An electronics drawer slides into a round hull from the rear, and two of these carry it on the way. Sizes run from the hull's axis and its front seam. The bore is 288 mm. The supports stand 40 mm either side of the middle, and the tray's flat underside passes 78 mm below the axis. Once home the tray is held at its ends and must not touch them.

A heat block 75 mm wide lies between the two. A 3 mm sensor lead must cross 487 mm behind the seam, 121 mm below the axis. Length is free between 12 and 695 mm behind the seam. The drawer weighs about 13 kg; pulled 450 mm out, it bears with some 140 N on the rear end of each. The hull is dry inside. Twenty a year.

The load is small and stands on edge, so a flat strip of 3 mm sheet does the job. It is cut from 5052-H32, which can be welded to an aluminium hull, and needs no bend.

It is 675 mm long and 58.4 mm high. That puts the top 1.5 mm below the tray's underside, so the tray comes free once its ends are seated. The last 30 mm at the rear slope down by 8 mm, and the tray's front edge climbs on instead of butting.

Five slots of 104 × 32 mm take out 0.13 kg, and the fourth from the front passes the sensor lead. They leave 13.2 mm of metal above and below. With 140 N in the middle of a slot, the upper strip sees 140 × 104 / 8 / 87 = 21 MPa.

CAD program (build123d, mm):

```python
"""Tray rail. x aft from its front end, which lies 15 mm behind the hull's front seam; y up from the hull's wall. The tray rides in on two of these, over the ramps."""

from math import sqrt
from build123d import *

HULL_D = 300
HULL_R = HULL_D / 2
HULL_WALL = 6
TRAY_Z = -78
RAIL_X, RAIL_T, RAIL_SPAN, RAIL_GAP, RAIL_RAMP, RAIL_WINDOW, RAIL_WINDOWS = 40, 3, (15, 690), 1.5, (30, 8), (104, 32), 5
RAIL_FOOT = -sqrt((HULL_R - HULL_WALL) ** 2 - (RAIL_X + RAIL_T / 2) ** 2)
RAIL_H, RAIL_L = TRAY_Z - RAIL_GAP - RAIL_FOOT, RAIL_SPAN[1] - RAIL_SPAN[0]
CUT = Mode.SUBTRACT

with BuildPart() as rail:
    with BuildSketch():
        Polygon((0, 0), (RAIL_L, 0), (RAIL_L, RAIL_H - RAIL_RAMP[1]), (RAIL_L - RAIL_RAMP[0], RAIL_H), (0, RAIL_H), align=None)
        with Locations((RAIL_L / 2, RAIL_H / 2)), GridLocations(RAIL_L / RAIL_WINDOWS, 1, RAIL_WINDOWS, 1):
            SlotOverall(*RAIL_WINDOW, mode=CUT)
    extrude(amount=RAIL_T)

result = rail.part
```
